At the root of each robot finger, a phalanx swings through 70° on a fixed pivot. This is the pivot.

Its seat is a 3.50 mm reamed hole in a steel cheek 2 mm thick; plating takes up about 0.02 mm of the fit. The phalanx is a 4 mm aluminium plate with a 4.00 mm hole, and must run 0.5 mm clear of the cheek. From each end comes an M2 screw with a 5 mm washer and 2.7 mm of thread below it. Both will be driven fully tight by technicians, and the joint must still turn freely.

A sideways push on the fingertip, 12 N at 92.5 mm from the axis, tries to tilt the pivot on the cheek. No oil, dry rooms. The hand has five digits, so 2,500 a year.

Two screws driven hard must not pinch the phalanx, so the lengths do the work. The journal is 4.25 mm long for a 4 mm plate. The outer washer lands on its end and leaves 0.25 mm of play. At 3.94 mm across, it has 0.06 mm in the hole.

A flange, 6 mm across and 0.5 mm thick, sets the gap to the cheek. The spigot is 3.46 mm across. Pressed into steel it would be squeezed onto its own thread, so it slips in and only locates. It is 1.8 mm long in a 2 mm cheek, so the inner washer bears on the cheek and pulls the flange down.

That clamp resists the tilt: 12 × 92.5 / 3 = 370 N at the flange's edge, or 179 MPa in an M2 screw's 2.07 mm².

I turn it from free-cutting brass bar, tap it M2 right through and plate it in black nickel. At 6.55 mm overall, the two screws don't meet inside.

The model, in build123d:

```python
"""Knuckle sleeve. Its spigot only locates it: a second screw and washer clamp its flange to the cheek, which squares the digit."""

from build123d import *

M2 = 2
M2_PITCH = 0.4
SHEET = 2
PHALANX_T = 4
GAP = 0.5
SLEEVE_D, SLEEVE_PLAY, FLANGE_D, END_PLAY = 4, 0.06, 6, 0.25
SEAT_D = 3.5
SPIGOT_SHORT = 0.2
SEAT_PLAY = 0.04  # the knuckle sleeve's spigot is a slip fit in its steel seat; zinc and nickel take up 0.02 of this
LEAD_IN = 0.3
KNUCKLE_SLEEVE = (SEAT_D - SEAT_PLAY, SHEET - SPIGOT_SHORT, GAP, PHALANX_T + END_PLAY)
ON_FLOOR = (Align.CENTER, Align.CENTER, Align.MIN)
HANGING = (Align.CENTER, Align.CENTER, Align.MAX)


def sleeve(spigot_d, spigot, flange, journal, thread=None):
    """A pivot, seated in its carrier up to the flange; the link runs on the journal, under the washer of a screw in its end."""
    with BuildPart() as bush:
        Cylinder(spigot_d / 2, spigot, align=HANGING)
        Cylinder(FLANGE_D / 2, flange, align=ON_FLOOR)
        Cylinder((SLEEVE_D - SLEEVE_PLAY) / 2, flange + journal, align=ON_FLOOR)
        rims = bush.edges().filter_by(GeomType.CIRCLE).sort_by(Axis.Z)
        chamfer([rims[0], rims[-1]], LEAD_IN)
        with Locations((0, 0, flange + journal)):
            Hole((M2 - M2_PITCH) / 2)
            Hole(M2 / 2, thread)
    return bush.part


result = sleeve(*KNUCKLE_SLEEVE)
```
